- Closes the connector box at the back of a robot arm's base and carries all that plugs in there.
- Datum: middle of the box at the foot's underside; x to the right seen from behind, z up, in mm.
- Machined frame: z 20 to 144, x ±61 at the bottom and ±58 at the top. Opening: x ±51, z 33 to 131. M4 threads at x -51, 0 and 51 on z 26.5 and 137.5, and at x ±51 on z 82, these two in 12 mm bosses that reach into the opening. A rubber strip lies between.
- Two 42-contact connectors: opening 24 x 44, flange 36 x 70, four M3 screws on 26 x 61. Their plugs are 41 wide over the latch, and the cables leave downward.
- Also an M12 air union, an M20 battery holder with a 24 flange, and an M4 earth screw.
- Plugs are pushed and pulled by hand, in coolant mist (IP54).
- 150 a year.

The plate must be stiff enough to press a seal and to take plugging by hand, and it is full of holes. That suits 4 mm aluminium sheet, cut by laser, tapped and painted.

At 114 x 122 mm it stays inside the frame and overlaps the opening by 6 mm at the sides and 12 mm above and below. Eight 4.5 mm holes match the frame's threads.

The connectors sit at the top, at x ±27, z 107. Being 54 mm apart, they leave 13 mm between the latches. Their M3 screws go into threads in the plate itself: 4 mm gives eight turns, so no nuts are needed inside the box.

The battery holder's 20.3 mm hole is at x 0, z 55, between the two cables. The air union's 12.3 mm hole is at x 41, z 42. The earth screw goes at x 0, z 86, clear of both connector flanges, which are 18 mm apart there. Paint insulates, so a circle of 10 mm round this hole is masked on the inner face: the earth terminals, 8 mm across, must lie on bare metal, or the plate itself isn't earthed.

CAD program (OpenSCAD, mm):

```openscad
// Rear plate, drawn lying flat: x is the brief's x, y is its z (up), and z points out of the box from the plate's inner face.

$fn = 96;

CLEAR_M4 = 4.5;
UNION_THREAD = 12;
SUPPLY_CUTOUT = [24, 44];
SUPPLY_SCREWS = [for (x = [13, -13], y = [30.5, -30.5]) [x, y]];
SUPPLY_TAP = 3;
HOLDER_THREAD = 20;
THREAD_PLAY = 0.3;
REAR_X = [-57, 57];
REAR_Y = [21, 143];
REAR_R = 5;
REAR_T = 4;
REAR_SIDE_SPOTS = [[-51, 82], [51, 82]];
REAR_SPOTS = concat([for (x = [-51, 0, 51], z = [26.5, 137.5]) [x, z]], REAR_SIDE_SPOTS);
SUPPLIES = [[27, 107], [-27, 107]]; // motors and brakes on the right, encoders and signals on the left
SUPPLY_R = 3;
AIR_SPOT = [41, 42];
CELL_SPOT = [0, 55];
EARTH_SPOT = [0, 86];

// A rectangle with rounded corners, between two x and two y.
module rounded(xs, ys, r) {
    translate([xs[0] + r, ys[0] + r])
        offset(r = r)
            square([xs[1] - xs[0] - 2 * r, ys[1] - ys[0] - 2 * r]);
}

module holes(spots, d) {
    for (spot = spots)
        translate(spot)
            circle(d = d);
}

module supply_opening() {
    half = SUPPLY_CUTOUT / 2;
    rounded([-half[0], half[0]], [-half[1], half[1]], SUPPLY_R);
    holes(SUPPLY_SCREWS, SUPPLY_TAP);
}

module rear_plate() {
    linear_extrude(height = REAR_T)
        difference() {
            rounded(REAR_X, REAR_Y, REAR_R);
            for (spot = SUPPLIES)
                translate(spot)
                    supply_opening();
            holes(concat(REAR_SPOTS, [EARTH_SPOT]), CLEAR_M4);
            holes([AIR_SPOT], UNION_THREAD + THREAD_PLAY);
            holes([CELL_SPOT], HOLDER_THREAD + THREAD_PLAY);
        }
}

rear_plate();
```
